On a tracked robot's bogie, a rocker with two rollers tilts on the end of a sprung arm, and this piece limits the tilt to about 15 degrees each way. It crosses the arm 16 mm above the rocker's pivot. The arm's two plates are 6 mm thick with inner faces 132.6 mm apart and holes reamed to 10 mm; just inside them run the rocker's 5 mm plates, centred 62.5 mm either side of the middle, whose curved slots are 10.4 mm wide. In a bump, 2.2 kN may land on one roller, 52 mm from the pivot. Flat keepers with 6.6 mm holes cover both ends. Mud and water reach it. A year's robots take 1,200.

The load at the stop is larger than at the roller: 2200 × 52 / 16 = 7.2 kN, or 3.6 kN from each rocker plate. Each acts only 6.8 mm from the middle of the arm plate beside it, so a slim round rod can carry it.

I use bright C45 bar, ground centreless to 9.95 mm, which slides into both reamed holes, and zinc plated. It is 144.6 mm long, flush with the arm's outer faces, so the keepers lie flat.

Both ends are tapped M6, 16 mm deep, for the keepers' screws. The threads reach past the loaded place, so I check the hollow section: 3.6 kN × 6.8 mm / 84 mm³ = 290 MPa. Bright-drawn C45 yields near 500. Edges are chamfered by 0.5 mm to enter the holes.

The model, in CadQuery:

```python
"""Stop rod."""

import math
import cadquery as cq

PLATE = 5
EDGE = 0.5
PITCH = {3: 0.5, 4: 0.7, 5: 0.8, 6: 1, 8: 1.25, 10: 1.5, 12: 1.75}
CORE = {3: 2.5, 4: 3.3, 5: 4.2, 6: 5, 8: 6.8, 10: 8.5, 12: 10.2}
PIVOT_PLAY = 0.3
RUN = 0.05
ARM_THICK = 6
ROCKER_V = 60
STOP_D = 10
PIN_THREAD = 16
ROCKER_BUSH = (12, 14, 7, 20)
ARM_V = ROCKER_V + PLATE + (ROCKER_BUSH[1] - ROCKER_BUSH[0]) / 2 + PIVOT_PLAY


def tapped(d, depth):
    """A blind tapped hole down from z = 0, with its lead-in and the drill's point."""
    floor = -depth - 2 * PITCH[d]
    half = [
        (0, 0),
        (d / 2 + 0.3, 0),
        (d / 2, -0.3),
        (d / 2, -depth),
        (CORE[d] / 2, -depth),
        (CORE[d] / 2, floor),
        (0, floor - CORE[d] / 2 / math.tan(math.radians(70))),
    ]
    return cq.Workplane("XZ").polyline(half).close().revolve(360, (0, 0), (0, 1))


d = STOP_D
thread = 6

half = ARM_V + ARM_THICK
pin = (
    cq.Workplane("XY")
    .circle((d - RUN) / 2)
    .extrude(half, both=True)
    .faces("|Z")
    .edges()
    .chamfer(EDGE)
)

# Taps both ends of the bar
end_hole = tapped(thread, PIN_THREAD).translate((0, 0, half))
pin = pin.cut(end_hole).cut(end_hole.mirror("XY"))

result = pin
```
